A camera and lamp pod sits on the nose of a drone's canopy, and this part closes its rear; 2,000 are made a year. Take the canopy's face as datum and the pod's centre as origin. The housing's open rim stands 2 mm off the canopy. Its outline is a round-ended slot, 100 x 33 mm, with a hump 43 mm wide that reaches 21 mm above the centre; its wall is 2 mm. A 1.6 mm lamp board must be held with its rear face 15 mm from the canopy. Two 2.9 mm tapping screws, 16.5 mm to each side of the centre, run from inside the canopy through the board into the housing. Two 2 mm leads enter 10 mm below the centre. Rain, spray and sunlight reach the joint, which is bedded in sealant.

The back has to locate the housing, carry the board and leave room for sealant, all in one piece, so I injection mould it in ASA, which lasts in the sun.

A 2 mm plate follows the housing's outline. A lip 2 mm high and 1.25 mm thick enters the rim with 0.25 mm of play all round; the sealant fills that gap.

Two posts rise to 15 mm and set the board's height. The screws pass through their 3.3 mm bores and clamp canopy, back, board and housing in one stack, so the board needs no screws of its own. The posts taper from 7 to 6.5 mm outside, and the bores widen upward, so everything leaves the tool in one direction without slides.

The leads share one 6 mm hole, centred 9.5 mm below the middle. There it clears the lip by 0.5 mm and leaves space round the wires for a plug of sealant.

CAD program (build123d, mm):

```python
"""Pod back."""

from build123d import *

POD_W = 100
POD_H = 33
POD_WALL = 2
POD_HUMP_W = 43
POD_HUMP_H = 21
POD_SCREW_X = 16.5
LAMP_BOARD_Z = 15
POD_LIP_H = 2
POD_LIP_PLAY = 0.25
UP = (0, 0, 1)


def pin(start, end, d, d_end=None):
    """A round or tapered bar between two points."""
    way = Vector(end) - Vector(start)
    plane = Plane(start, z_dir=way)
    return Solid.make_cylinder(d / 2, way.length, plane) if d_end is None else Solid.make_cone(d / 2, d_end / 2, way.length, plane)


POD_LEAD = (0, -11, 7)
POD_BACK_LEAD = (POD_LEAD[0], POD_LEAD[1] + 1.5, POD_LEAD[2] - 1)


def pod_face(inset, z):
    with BuildSketch(Plane.XY.offset(z)) as sketch:
        SlotOverall(POD_W, POD_H)
        top, foot = POD_HUMP_W / 2, POD_HUMP_W / 2 + POD_HUMP_H - POD_H / 2 + 1
        Polygon((-foot, POD_H / 2 - 1), (foot, POD_H / 2 - 1), (top, POD_HUMP_H), (-top, POD_HUMP_H), align=None)
        fillet([v for v in sketch.vertices() if abs(v.X) < foot and v.Y > 0], 6)
        if inset:
            offset(amount=-inset)
    return sketch.sketch


with BuildPart() as back:
    extrude(pod_face(0, 0), POD_WALL, dir=UP)
    extrude(pod_face(POD_WALL + POD_LIP_PLAY, POD_WALL), POD_LIP_H, dir=UP)
    extrude(pod_face(POD_WALL + 1.5, POD_WALL), POD_LIP_H, dir=UP, mode=Mode.SUBTRACT)
    for x in (POD_SCREW_X, -POD_SCREW_X):
        add(pin((x, 0, POD_WALL), (x, 0, LAMP_BOARD_Z), 7, 6.5))
        add(pin((x, 0, 0), (x, 0, LAMP_BOARD_Z), 3.3, 3.6), mode=Mode.SUBTRACT)
    with Locations(POD_BACK_LEAD[:2]):
        Hole(POD_BACK_LEAD[2] / 2)

result = back.part
```
